- Last gear of a walking toy's drive and the yielding half of its clutch. It turns the clutch hub until the legs are held, then slides off the hub's teeth and clicks round.
- Datum: the hub's toothed face; distances run away from it along the shaft.
- Hub: a 6 mm sleeve, slightly tapered. Four ridges, 90° apart, stand 0.9 mm high between radii of 2.9 and 4.3 mm; they are 2.1 mm wide at the root and 0.6 mm at the tip.
- Driving pinion: 10 teeth, module 0.5, pressure angle 20°, profile shift +0.4, 13.5 mm above, from −0.3 to 4.7 mm; ratio 4.4 : 1.
- Behind it, from 4.7 to 7.2 mm, turns a wheel of 8.4 mm tip radius on the pinion's axis.
- A coil spring, 6.4 mm inside and 8 mm outside, pushes with 12.6 N when its end is at 7 mm.
- 61 rpm; 0.057 N m running, 0.1 N m at slip.
- 100,000 a year.

This gear must carry torque, slide and click, all without grease that anyone will renew. Moulded acetal suits all three.

The ratio sets 44 teeth, 22.8 mm over the tips. At slip the tooth load is 0.1/0.011 = 9 N. The profile shift of −0.4 that matches the pinion thins the teeth, and their form factor is only about 0.2. With a 3 mm face that gives about 9/(3 × 0.5 × 0.2) = 30 MPa at the root, under half of acetal's yield stress of some 65 MPa; in normal running it is 17 MPa. The thin face also leaves 1.7 mm to the wheel behind, enough for the 0.9 mm of lift at each click, and the pinion stays in mesh all the way.

Four notches match the ridges flank to flank, so the drive has no slack there. They run from the bore to 0.2 mm beyond the ridges' outer ends. Below them 2.1 mm of gear remains.

A hub, 8.4 mm across, carries the spring's end out to 7 mm. It passes the neighbouring wheel with about 0.9 mm to spare. With the gear it gives 7 mm of guide on the sleeve, in a 6.08 mm bore, so the gear slides without jamming.

The part in CadQuery (millimetres):

```python
"""Output gear. x runs along the shaft and z up to the pinion.
The clutch hub's toothed face, the datum, is at x = 9.5; distances from it run toward -x."""

from math import acos, cos, pi, radians, sin, tan
import cadquery as cq

RIB_DRAFT = 0.55
MODULE, PRESSURE_ANGLE, SHIFT, BACKLASH = 0.5, 20, 0.4, 0.08
ADDENDUM, DEDENDUM = 1.2, 1.4  # in modules: long teeth stay in mesh through the play of pins and journals
OUTPUT_TEETH = 44
OUTPUT_X = (6.5, 9.5)
JOURNAL_X = (9.5, 12.5)
CLUTCH_TOOTH, CLUTCH_TOOTH_R = (0.9, 1.05, 0.3), (2.9, 4.3)  # height, and half width at the root and at the tip
SLEEVE_D, SLEEVE_PLAY, GEAR_HUB_D, GEAR_HUB_X = 6, 0.08, 8.4, 2.5


def toothed(teeth, x0, x1):
    """A wheel with a gap straight up, between two planes across x."""
    shift, turn = -SHIFT, 90 + 180 / teeth
    pitch, alpha = MODULE * teeth / 2, radians(PRESSURE_ANGLE)
    base, root, tip = pitch * cos(alpha), pitch + MODULE * (shift - DEDENDUM), pitch + MODULE * (shift + ADDENDUM)
    thick = MODULE * (pi / 2 + 2 * shift * tan(alpha)) - BACKLASH / 2
    half = (root + tip) / 2

    def flank(radius, middle, way):
        lean = acos(min(base / radius, 1))
        angle = middle + way * (thick / (2 * pitch) + tan(alpha) - alpha - tan(lean) + lean)
        return radius * cos(angle), radius * sin(angle)

    outline = cq.Workplane("YZ", origin=(x0, 0, 0)).moveTo(*flank(root, radians(turn), -1))
    for k in range(teeth):
        middle = radians(turn + 360 * k / teeth)
        outline = (
            outline.threePointArc(flank(half, middle, -1), flank(tip, middle, -1))
            .lineTo(*flank(tip, middle, 1))
            .threePointArc(flank(half, middle, 1), flank(root, middle, 1))
            .lineTo(*flank(root, middle + 2 * pi / teeth, -1))
        )
    return outline.close().extrude(x1 - x0)


def clutch_teeth(play=0.0):
    """Four ridges with flanks of 40 degrees on the clutch hub: they lift the output gear off when the legs are held."""
    (high, root, tip), (inner, outer), x = CLUTCH_TOOTH, CLUTCH_TOOTH_R, JOURNAL_X[0]
    ridge = (
        cq.Workplane("XY", origin=(0, 0, inner - play))
        .polyline([(x, -root), (x - high, -tip), (x - high, tip), (x, root)])
        .close()
        .extrude(outer - inner + 2 * play)
    )
    return [ridge.rotate((0, 0, 0), (1, 0, 0), turn) for turn in range(0, 360, 90)]


back, face = OUTPUT_X
hub_r = GEAR_HUB_D / 2
hub = (
    cq.Workplane("XY")
    .polyline([
        (GEAR_HUB_X, 0),
        (back, 0),
        (back, hub_r + (back - GEAR_HUB_X) * tan(radians(RIB_DRAFT))),
        (GEAR_HUB_X, hub_r),
    ])
    .close()
    .revolve(360, (0, 0, 0), (1, 0, 0))
)
bore = (
    cq.Workplane("YZ", origin=(GEAR_HUB_X, 0, 0))
    .circle((SLEEVE_D + SLEEVE_PLAY) / 2)
    .extrude(face - GEAR_HUB_X)
)

gear = toothed(OUTPUT_TEETH, back, face).union(hub).cut(bore)
for ridge in clutch_teeth(0.2):
    gear = gear.cut(ridge)

result = gear
```
